- Carries the support slats of a laser cutting table, between two cross tubes of the table frame.
- Datum: midway between the tubes, level with their undersides. The tubes are 40 wide and 80 high, with axes at y = ±390; the next comb follows on the far half of each tube.
- Slats: flat steel strips 3 thick, 85 high, 60 apart, thirteen to a comb. Lower edge at z = 90; the valleys between their teeth lie at z = 147.
- Each slat crosses four rows of combs, 260 and 780 either side of the middle.
- Slats must not rock or rattle, yet lift out by hand when burnt.
- Load: 900 N spread over one comb.
- Heat, slag and sparks from above.
- 3,200 needed yearly, all alike if possible.

A flat strip in a slot with play will rock, and a slot without play will jam once slag gets in. So I leave play and spring the strip instead. The slots sit 10 mm off the comb's middle. With the inner two rows one way round and the outer two turned end for end, a slat is held in a 20 mm bow and steadies itself. One part serves all four rows.

It is laser-cut from 6 mm S235 and welded to the tubes. Slots are 3.6 wide for the 3 mm slat and open to 8 at the mouth, so a new one finds its way in. The top edge at 140 stays 7 below the slats' tooth valleys, away from the beam.

The plate fits between the tubes, and above them steps out to 389.5, almost to the next comb. Between the tubes, 90 mm remain below the slots: 900 x 740 / 8 over 6 x 90² / 6 is 10 N/mm².

The part in FreeCAD (millimetres):

```python
"""Comb. Reaches from the middle of one cross tube to the next. The outer combs are turned end for end."""

import FreeCAD as App
import Part
from FreeCAD import Vector

SEAM = 0.5  # half the gap between two panels
TOP_TUBE = (200, 150, 10)
UPPER_CROSS = (100, 100, 8)
BED_TOP = 720
TOP_Z = BED_TOP - TOP_TUBE[1] / 2
CROSS_TOP = TOP_Z + UPPER_CROSS[1] / 2
SLAT_TOP = 870
SLAT_H = 85
SLAT_T = 3
SLAT_PITCH = 60
TABLE_CROSS = (40, 80, 5)
COMB_SLOTS = 13
COMB_T = 6
COMB_H = 140
SLAT_BOW, SLAT_PLAY = 20, 0.6  # the inner combs' slots stand this far behind the outer ones', so that no slat rocks
MODULE_L = COMB_SLOTS * SLAT_PITCH


def prism(start, end, outline):
    """Extrudes an outline (a list of corners (y, z)) from start to end along X."""
    points = [Vector(start, y, z) for y, z in outline]
    return Part.Face(Part.makePolygon(points + points[:1])).extrude(Vector(end - start, 0, 0))


def row(length, pitch, middle=0):
    """Evenly spaced places along a length."""
    count = int((length - 16) // pitch) + 1
    return [middle + pitch * (k - (count - 1) / 2) for k in range(count)]


seat, end, foot = SLAT_TOP - SLAT_H - CROSS_TOP, MODULE_L / 2 - SEAM, (MODULE_L - TABLE_CROSS[0]) / 2
side = [(foot, 0), (foot, TABLE_CROSS[1]), (end, TABLE_CROSS[1]), (end, COMB_H)]
part = prism(-COMB_T / 2, COMB_T / 2, side + [(-y, z) for y, z in side[::-1]])
half, mouth = (SLAT_T + SLAT_PLAY) / 2, SLAT_T / 2 + 2.5
slot = [(half, seat), (half, COMB_H - 4), (mouth, COMB_H), (-mouth, COMB_H), (-half, COMB_H - 4), (-half, seat)]
slots = [prism(-COMB_T, COMB_T, [(y + a, z) for a, z in slot]) for y in row(MODULE_L, SLAT_PITCH, SLAT_BOW / 2)]

result = part.cut(slots)
Part.show(result)
```
